A small gearmotor spins the edge brush of a cleaning robot. This piece closes its gearcase and carries the motor. Datum: brush axis at the case's rim; u along the gear train, v across, z up, in mm.

- Case: a slot-shaped rim 26 wide, with round ends about u = 0 and 37.95. Ears for 2.2 screws at (16, -16), (25, 17) and (0, 16).
- Steel pins, 2 across, at u 12.65 and 25.3, end 1 above the rim. Their loose gears end at z -4.3 and -0.8 and must not climb.
- The brush gear, in acetal, has a 3 mm journal at u 0 that needs a bearing.
- Motor on top at u 37.95: 32 across, 44 g, locating boss 6, two M2 holes 8.5 either side along v.
- Brush torque 0.045 N m, 0.12 when jammed; the pin at 12.65 carries the larger tooth load.
- 300,000 a year, dusty.

One flat plate can do four jobs here: lid, motor mount, upper seat for the pins and bearing for the brush gear. PA6 suits the last, since an acetal journal runs in it without a bush. It is moulded 1.8 mm thick, to the case's outline with its three ears.

Case and cover are separate mouldings, and their pin spacings will differ by a tenth or so. Two close round holes would bind. The pin at 12.65, with the larger load, gets a round hole of 2.05 mm. The other gets a slot 2.05 wide and 2.6 long that points at it. This leaves 0.3 mm each way along the train and still sets the angle.

Short posts round the two pins reach down to z -4.1 and -0.6. They stand 0.2 mm clear of the gears and support the pins.

The motor's boss sits in a 6.1 mm hole, and its screws pass 2.2 mm holes from below.

The holes in the ears are wide, since the pins alone should locate the cover. A tenth between the pins grows to 0.17 mm at the ear 21 mm from the round hole. The usual 2.4 mm hole leaves a 2.2 screw only 0.1 mm each way, and there the screw would fight the pins. All three are 2.8 mm, which leaves 0.3 mm.

The model, in CadQuery:

```python
"""Side gear cover. The case's rim, the brief's z = 0, lies at z = 27 here."""

import math
import cadquery as cq

THIN = 1.8  # cases and covers inside
DRAFT = 1
CASE_CLEAR = 2.8  # for the 2.2 screws of a gearcase that its pins locate
SHIFT = 0.3
PINION = (0.5, 12)  # module, teeth
BRUSH_GEAR = (0.5, 38)
PIN_CLOSE = 2.05
PIN_SLOT = 2.6
FLAT_BOSS = 6
FLAT_SCREWS = 8.5
SIDE_CASE_R = 11.2
SIDE_COVER_Z = 27
SIDE_LUGS = [(16, -16), (25, 17), (0, 16)]  # along and across the gear train
SIDE_GEAR_Z = 16.2
SIDE_STEP = 3.5


def centres(a, b):
    """Centre distance of two gears."""
    return a[0] * ((a[1] + b[1]) / 2 + SHIFT * (PINION[1] in (a[1], b[1])))


SIDE_PITCH = centres(BRUSH_GEAR, PINION)
SIDE_PINS = [(k * SIDE_PITCH, 0) for k in (1, 2)]


def make_side_gear_cover():
    width = 2 * (SIDE_CASE_R + THIN)
    ears = [(u, v - math.copysign(2, v)) for u, v in SIDE_LUGS]
    cover = (
        cq.Workplane("XY", origin=(0, 0, SIDE_COVER_Z))
        .pushPoints([(1.5 * SIDE_PITCH, 0)])
        .slot2D(3 * SIDE_PITCH + width, width)
        .extrude(THIN)
        .pushPoints(ears)
        .slot2D(10, 6, 90)
        .extrude(THIN)
    )
    for k, pin in enumerate(SIDE_PINS):
        end = SIDE_GEAR_Z + (k + 2) * SIDE_STEP - 0.3
        boss = (
            cq.Workplane("XY", origin=(0, 0, SIDE_COVER_Z))
            .pushPoints([pin])
            .circle(4.4 / 2)
            .extrude(end - SIDE_COVER_Z, taper=DRAFT)
        )
        cover = cover.union(boss)

    # A round hole locates a gearcase, and a close slot clocks it.
    datum, clock = SIDE_PINS
    motor = 3 * SIDE_PITCH
    return (
        cover.faces(">Z")
        .workplane(origin=(0, 0, 0))
        .pushPoints([(0, 0)])
        .hole(3.2)
        .pushPoints([datum])
        .hole(PIN_CLOSE)
        .pushPoints(SIDE_LUGS)
        .hole(CASE_CLEAR)
        .pushPoints([(motor, 0)])
        .hole(FLAT_BOSS + 0.1)
        .pushPoints([(motor, FLAT_SCREWS), (motor, -FLAT_SCREWS)])
        .hole(2.2)
        .pushPoints([clock])
        .slot2D(PIN_SLOT, PIN_CLOSE)
        .cutThruAll()
    )


result = make_side_gear_cover()
```
